Two of these plates join a log splitter's hydraulic cylinder to a 1-1/8 in (28.58 mm) pin, so 10,000 are needed a year. From the pin's axis, the flat steel face that each plate must join for good is 68 mm away. That face is round, 81 mm across and centred on the cylinder. The plate's inner side stands 11 mm from the cylinder's axis to clear a lug between the pair, and the pin's grip leaves each plate 12 mm of thickness. Behind the pin's axis there is 32 mm of room. Each plate takes half the load: 98 kN pushing toward the pin and 79 kN pulling away from it, over and over, outdoors. The holes of a pair must line up once both plates are in place.

Thickness is scarce and the load is high, so strength has to come from the steel. I take 10 mm weldable wear plate of 450 HB, which yields at over 1,000 MPa.

The hole is 28.8 mm, an easy fit on the pin. Under the push the pin bears with 97,700 / (10 × 28.58) = 342 MPa. Under the pull, the 55 mm width leaves 26.2 mm beside the hole, at 302 MPa. The tip reaches 29 mm past the pin's axis, which gives 79,000 / (2 × 10 × 14.6) = 271 MPa in shear. S355 would yield there.

The outline is a flat strip with a round end, laser cut. Its square end stands on the flat face, and its corners stay far enough inside the edge for a 6 mm fillet all round. The plate is preheated for welding. The hole is cut small and bored to size afterwards, through both plates in one pass.

CAD program (FreeCAD, mm):

```python
"""Clevis ear."""

import FreeCAD as App
import Part
from FreeCAD import Vector

EAR_T = 10
EAR_W = 55
EAR_REACH = 68  # from the flat steel face to the hole's centre
EAR_TIP = 29  # from the hole's centre
EAR_HOLE = 28.8  # takes a 1-1/8 in clevis pin; both are bored in line after welding

p1 = Vector(EAR_REACH, EAR_W / 2, 0)
p2 = Vector(EAR_W / 2 - EAR_TIP, EAR_W / 2, 0)
p3 = Vector(EAR_W / 2 - EAR_TIP, -EAR_W / 2, 0)
p4 = Vector(EAR_REACH, -EAR_W / 2, 0)

outline = Part.Wire([
    Part.LineSegment(p1, p2).toShape(),
    Part.Arc(p2, Vector(-EAR_TIP, 0, 0), p3).toShape(),
    Part.LineSegment(p3, p4).toShape(),
    Part.LineSegment(p4, p1).toShape(),
])
ear = Part.Face(outline).extrude(Vector(0, 0, EAR_T))
ear = ear.cut(Part.makeCylinder(EAR_HOLE / 2, EAR_T))

result = ear
Part.show(result)
```
